A robot vacuum's brush roller must come out by hand for cleaning: its far end drops first, so the roller tilts by about 8 degrees and then pulls off its drive. This piece passes the torque, 0.06 Nm and at most 0.12 Nm, from a steel axle to the roller. Measured from the axle's shoulder, a hexagon 5 mm across flats runs 6 mm toward the roller, with an M2.5 thread in its end. The roller's square socket, 12.3 mm wide at its mouth with 2 mm corners, opens at 1.7 mm, narrows by 1 degree a side and ends at 10.2 mm, 12.0 mm wide. A fixed wall stands 0.3 mm behind the shoulder. Hair and dust get in. Yearly need: 60,000.

A plain square block would jam as the roller tilts. I crown it: only a band 1.5 mm long is the full 12 mm wide, and from there the flats fall away at 8 degrees toward the axle and 10 degrees toward the nose. The band lies inside the socket, and the roller can rock about it.

The corners have the socket's 2 mm radius. At 0.12 Nm, four flats pressing about 4 mm from the axis carry 7.5 N each, which is light for acetal, and acetal slides easily when the roller is pulled off.

A hexagonal pocket 6 mm deep is 0.05 mm under the axle's size and so sits without play. A web of 1.6 mm closes its end, with a 2.8 mm hole for an M2.5 screw that clamps the piece on. The mould parts at the wide band, so both tapers serve as draft.

The model, in CadQuery:

```python
"""Drive dog. With the guard off, the roller's idle end drops out of its slot, and the roller tilts off this crowned square.

z runs along the axle: its shoulder is at z = 81.7, and the roller lies toward -z."""

import math
import cadquery as cq

AXLE_TIP = (5, 10)
AXLE_TAP, AXLE_WEB = (2.5, 4.3, 2.05, 5.4), 1.6  # thread, its depth, drill, its depth; the web that the screw clamps
FRAME_X = 82
DOG, ROLLER_JOURNAL, ROLLER_TIP = 12, 6.3, 6  # the square that drives the roller, and its axle


def level(z):
    return cq.Workplane("XY", origin=(0, 0, z))


BEARING_X = FRAME_X + 1
DOG_X = BEARING_X + 5 - ROLLER_JOURNAL
DOG_BAND = (DOG_X - 4, DOG_X - 5.5)

tip, square = DOG_X - ROLLER_TIP, cq.Sketch().rect(DOG, DOG).vertices().fillet(2)

part = (
    level(DOG_BAND[0]).placeSketch(square).extrude(DOG_BAND[1] - DOG_BAND[0])
    .union(level(DOG_BAND[0]).placeSketch(square).extrude(DOG_X - DOG_BAND[0], taper=8))
    .union(level(DOG_BAND[1]).placeSketch(square).extrude(tip - AXLE_WEB - DOG_BAND[1], taper=10))
)
part = (
    part.copyWorkplane(level(DOG_X))
    .polygon(6, 2 * (AXLE_TIP[0] - 0.05) / math.sqrt(3))
    .cutBlind(tip - DOG_X)
    .copyWorkplane(level(tip))
    .circle((AXLE_TAP[0] + 0.3) / 2)
    .cutBlind(-AXLE_WEB)
)

result = part
```
